- Needed: 450 a year, for the swing axis of a robot arm.
- Job: draw the outer ring of a crossed roller bearing up against the shoulder of its carrier, and hold the lip seal under it.
- Datum: the lower face of the bearing's outer ring; all depths run down from it.
- Bearing outer ring: 180 mm outside. A 0.5 mm shim, 166 to 179.8 mm across, sets the clamping.
- Carrier: an iron neck, 208 mm across, bored 180 mm. It ends 4 mm down and has 24 M6 threads, 15 mm deep, on a 192 mm circle.
- Seal: 140 x 165 x 12, running on a fixed 140 mm collar, with its oil side up.
- Below: a fixed casting 37 mm down.
- Load: a tipping moment of 2,350 Nm passes through the bearing in either direction.

Everything on this ring is round and must run true to the bearing, so it is turned from C45 tube, then drilled and painted.

- A spigot of 179.8 mm enters the carrier's bore and presses on the shim. It stops 0.5 mm short of the bearing, which is the shim's room.
- The flange is 29 mm deep and as wide as the neck, 208 mm. It ends 33 mm down and so clears the fixed casting by 4 mm.
- The seal goes in from above, into a 165 mm bore, and rests on a step that narrows to 156 mm. Its press fit holds it there.
- The moment loads the worst screw with 4 × 2,350 / (24 × 0.192) = 2.0 kN. The M6 heads are sunk in 11 mm counterbores, 7 mm deep, so nothing stands out toward the casting.

The part in CadQuery (millimetres):

```python
"""Clamp ring. z points up, and the lower face of the bearing's outer ring lies at z = 218."""

import cadquery as cq

SHIM = 0.5  # each shim is chosen at assembly, and takes up the tolerances of its stack
EDGE = 0.5
CLEARANCE = {3: 3.4, 4: 4.5, 5: 5.5, 6: 6.6, 8: 9, 10: 11, 12: 13.5, 16: 18.5}
SWING_SEAL = (140, 165, 12)
CLAMP_SHIM = (166, 179.8)

COLLAR_TOP = 218
NECK_RADIUS = 103
NECK_BORE = 156
NECK_LOW = 185
SWING_BEARING_AT = COLLAR_TOP
CLAMP_AT = 214
CLAMP_HEADS = 192
SWING_SEAL_AT = 203

outer = NECK_RADIUS + 1
spigot = CLAMP_SHIM[1] / 2
seal = SWING_SEAL[1] / 2
bore = NECK_BORE / 2
top = SWING_BEARING_AT - SHIM

# The half section (radius, level), anticlockwise, with every outer edge chamfered
half_section = [
    (bore + EDGE, NECK_LOW),
    (outer - EDGE, NECK_LOW),
    (outer, NECK_LOW + EDGE),
    (outer, CLAMP_AT - EDGE),
    (outer - EDGE, CLAMP_AT),
    (spigot, CLAMP_AT),
    (spigot, top - EDGE),
    (spigot - EDGE, top),
    (seal + EDGE, top),
    (seal, top - EDGE),
    (seal, SWING_SEAL_AT),
    (bore + EDGE, SWING_SEAL_AT),
    (bore, SWING_SEAL_AT - EDGE),
    (bore, NECK_LOW + EDGE),
]

result = (
    cq.Workplane("XZ")
    .polyline(half_section)
    .close()
    .revolve(360, (0, 0), (0, 1))
    # Clamp screws, with their heads sunk into the lower face
    .faces("<Z")
    .workplane(origin=(0, 0, 0))
    .polarArray(192 / 2, 7.5, 360, 24)
    .cboreHole(CLEARANCE[6], 11, CLAMP_HEADS - NECK_LOW)
)
```
